Cover the hub of a pool robot's wheel: the axle screw and the moving parts behind it should be out of sight and safe from fingers, yet an owner must get at the screw with a flat screwdriver.

Depths count inward from the wheel's outer face. The wheel has a round recess with a 126.6 mm mouth. It narrows to 124.4 mm at a depth of 5.6 mm, opens to 125.4 mm at 6.4 mm and ends on a ledge at 8.7 mm, whose inner edge is 123.4 mm across. In the centre, the screw's head comes up to a depth of 4.9 mm; round it, other parts reach 9 mm.

Nothing may stand out beyond the wheel's face, since the robot travels by parcel and lands on its side. The wheel floods, so there is no pressure on the cap. Sun, chlorine. 80,000 a year.

The recess already has a neck, so the cap snaps in and needs no screw. Its skirt ends in a bead 125.2 mm across, which passes the 124.4 mm neck with 0.4 mm of interference a side and rests on the ledge's edge.

I mould it in ASA, which stays white in the sun and is springy enough for that snap. The tool parts at the bead, the widest place.

The cap's top lies 0.7 mm below the wheel's face, so the wheel takes a knock first. The face is 2.1 mm thick. It is dished in a ring between about 30 and 46 mm from the centre, which stiffens the disc, and rises again in the middle to clear the screw's head by about 1.2 mm.

At the edge a notch, 12 mm wide and 3 mm deep, takes a screwdriver's blade. A step 1 mm deep in the edge alone doesn't let the owner prise the cap out: it is open above, so the blade finds no edge to lift, and the gap beside the skirt is only 0.5 mm there. So the notch reaches in to 57 mm from the centre and opens through the face, and the blade can hook under it and lever on the wheel's rim. The opening between the face and the skirt is 3.2 mm wide, too narrow for a finger.

CAD program (CadQuery, mm):

```python
"""Hub cap. z runs outward from the wheel's inner face; the outer face, from which depths count, is at z = WHEEL_W."""

import cadquery as cq

WHEEL_W = 32.5
CAP_R = 62.5
BEAD = 0.5


def turned(corners):
    """A solid of revolution about z, from corners (r, z, radius)."""
    points = [(r, z) for r, z, _ in corners]
    profile = cq.Sketch().polygon(points + points[:1])
    for r, z, bend in corners:
        if bend:
            profile = profile.reset().vertices(cq.selectors.NearestToPointSelector((r, z, 0))).fillet(bend)
    return cq.Workplane("XZ").placeSketch(profile.reset()).revolve(360, (0, 0, 0), (0, 1, 0))


top, skirt, foot = WHEEL_W - 0.7, CAP_R - BEAD, WHEEL_W - 8.7
face = [(59, top, 0), (58.5, top - 0.6, 0), (50, top - 0.6, 2), (46, top - 2.6, 4), (30, top - 3.8, 3), (26, top - 1.6, 3), (0, top - 0.8, 0)]
cap = turned([
    (skirt - 1.4, foot, 0), (skirt - 0.3, foot, 0), (CAP_R + 0.1, foot + 1.5, 0), (CAP_R + 0.08, foot + 2.2, 0), (skirt + 0.1, foot + 3.1, 0), (skirt, top, 0.5),
    *face, *[(r, z - 2.1, bend) for r, z, bend in reversed(face[2:])], (skirt - 1.8, top - 2.7, 0),
])
cap = cap.cut(cq.Workplane("XY").box(11, 12, 6).translate((CAP_R, 0, top)))  # through the face, for a blade to hook under it

result = cap
```
